Where a robot arm turns on its base, a torque sensor must carry the shoulder casting, but the shoulder covers the sensor once it is on. An intermediate piece is wanted that can be fixed to the sensor first and then hold the shoulder from outside. Heights are from the base's top face, on the joint's axis. The sensor is 92 mm across, its top at 10 mm. Only its ring outside 71 mm diameter may be touched. It has eight M5 threads on an 80 mm circle, the first at 22.5°, and at 0° a 4 mm dowel 4 mm proud. The shoulder has a 110 mm bore, a seat from 92 to 110 mm diameter at height 18, a clearance hole for a 4 mm pin at 0° and radius 50.5, and sixteen countersunk holes for M4 screws, evenly round its neck at height 7, the first at 11.25°. Cables need a 66 mm way. Peak load is 229 N m, turning or tilting. 100 a year.

All the fits are round and share one axis, so this is a turned ring in aluminium 6061-T6, drilled afterwards. It fills heights 1 to 18 mm and leaves a 1 mm running gap over the base.

A 92.04 mm bore centres it on the sensor. Inside 71 mm the face is relieved by 0.5 mm, so only the sensor's outer ring carries load. Eight M5 screws from above hold by friction: 8 x 7000 N x 0.15 x 0.04 m = 336 N m, against 229.

The shoulder slides over the 109.9 mm outside and rests on the top face. Sixteen M4 threads run in radially from the rim at height 7. Tilting puts 2 x 229/(16 x 0.055) = 520 N on the worst screw, turning 260 N on each; M4 bears both. The wall there is 8.9 mm, room for two diameters of thread. A 4 mm pin pressed into the top clocks the shoulder, so its screw holes line up.

The part in FreeCAD (millimetres):

```python
"""Swing flange. It is bolted to the sensor of axis 1 from above, in the open."""

import math
import FreeCAD as App
import Part
from FreeCAD import Vector

JOINT_GAP = 1
SWING_D = 110
SWING_PLAY = 0.1
SWING_SCREWS = 16
SWING_SCREW_Z = 7
SWING_PIN = (50.5, 0)

PLAY = 0.04
DOWEL_PLAY = 0.2
DOWEL_GRIP = 0.02
RELIEF = 0.5

# Large joint
SENSOR_D, SENSOR = 92, 10
OUTER = (80, 5)  # bolt circle, screw size
FLOOR = 8
PIN = 4
WAY_D = 66
RELIEF_D = 71
CLEAR = {5: 5.5}


def ring(d, count, start=0):
    """Evenly spaced places on a circle."""
    return [(d / 2 * math.cos(a), d / 2 * math.sin(a)) for a in (math.radians(start + 360 * k / count) for k in range(count))]


def turned(points):
    """Revolves a half section of (radius, height) corners about the Z axis."""
    corners = [Vector(r, 0, z) for r, z in points]
    face = Part.Face(Part.makePolygon(corners + corners[:1]))
    return face.revolve(Vector(0, 0, 0), Vector(0, 0, 1), 360)


def holes(d, low, high, spots):
    return [Part.makeCylinder(d / 2, high - low, Vector(x, y, low)) for x, y in spots]


def link_bolts():
    return ring(OUTER[0], 8, 22.5)


def link_pin():
    return ring(OUTER[0], 1)


SWING_TOP, SWING_PIN_DEPTH = SENSOR + FLOOR, 6


def swing_screw_holes(d):
    """Round the neck, facing outward from the diameter d."""
    low, high = SENSOR_D / 2 - 1, d / 2 + 1
    cutters = []
    for x, y in ring(d, SWING_SCREWS, 180 / SWING_SCREWS):
        outward = Vector(x, y, 0).normalize()
        start = outward * low + Vector(0, 0, SWING_SCREW_Z)
        cutters.append(Part.makeCylinder(2, high - low, start, outward))
    return cutters


def swing_flange_section():
    r, way = (SWING_D - SWING_PLAY) / 2, WAY_D / 2
    pilot, relief = (SENSOR_D + PLAY) / 2, SENSOR + RELIEF
    return [(pilot + 0.5, JOINT_GAP), (r - 0.3, JOINT_GAP), (r, JOINT_GAP + 0.3), (r, SWING_TOP - 1), (r - 1, SWING_TOP), (way + 1, SWING_TOP), (way, SWING_TOP - 1), (way, relief),
            (RELIEF_D / 2, relief), (RELIEF_D / 2, SENSOR), (pilot, SENSOR), (pilot, JOINT_GAP + 0.5)]


part = turned(swing_flange_section())
cutters = holes(CLEAR[OUTER[1]], SENSOR, SWING_TOP, link_bolts())
cutters += holes(PIN + DOWEL_PLAY, SENSOR, SWING_TOP + 2, link_pin())
cutters += holes(PIN - DOWEL_GRIP, SWING_TOP - SWING_PIN_DEPTH, SWING_TOP, [SWING_PIN])
cutters += swing_screw_holes(SWING_D)

result = part.cut(cutters)
Part.show(result)
```
